If the drive of an electric leg fails to stop at the closed end, its ball nut must land on something soft.

The buffer sits in a barrel of 65 mm bore, on a flat steel face that fills the bore from 39 mm outward. Heights are from that face:
- At the end of its normal stroke the nut's flange is 30 mm above the face. The overtravel stop may use another 9 mm, which must stay free.
- The flange is 62 mm across, with four 9.5 mm screw pockets on a 51 mm circle and one flat 27 mm from the axis.
- A collar 40 mm across stands 10 mm out below the flange and must pass inside the buffer.
- The motor can press with 8.3 kN.
- It must stay in place without fasteners, in light grease.

Eighteen are needed each year.

A coil spring for 8.3 kN would have hardly any travel in the 21 mm that the overtravel stop leaves. A plain ring of polyurethane fits there and damps the blow as well. It is cut from 90 Shore A spring tube, with no mould.

It is 20 mm high, so the nut runs 10 mm past its stroke before it touches. The outside is 65.5 ± 0.2 mm, which leaves at least 0.3 mm of press to hold it. Polyurethane is hardly turned closer than ±0.2 mm, and for each degree that it cools it shrinks about 0.01 mm more than the aluminium barrel. The 0.09 mm that holds a metal bush would be lost to that tolerance alone, or to 9 degrees of cooling; 0.3 mm lasts for 30. The press closes the ring's bore by about 0.6 mm.

The bore is 48 mm. Rubber keeps its volume, so a squeezed ring must swell somewhere, and the barrel closes the outside. Once pressed in, the bore leaves 3.7 mm all round the nut's 40 mm collar for that. The flange then bears on about 960 mm² once its pockets and flat are taken off, and the motor's full 8.3 kN gives 9 MPa.

The part in CadQuery (millimetres):

```python
"""Lower buffer."""

import cadquery as cq

BUFFER_PRESS = 0.5  # polyurethane is turned to ±0.2 and shrinks in the cold
BUFFER_T = 20
BUFFER_BORES = (48, 56)
BARREL_BORE = 65

outside = BARREL_BORE + BUFFER_PRESS
bore = BUFFER_BORES[0]
height = BUFFER_T

result = cq.Workplane("XY").circle(outside / 2).circle(bore / 2).extrude(height)
```
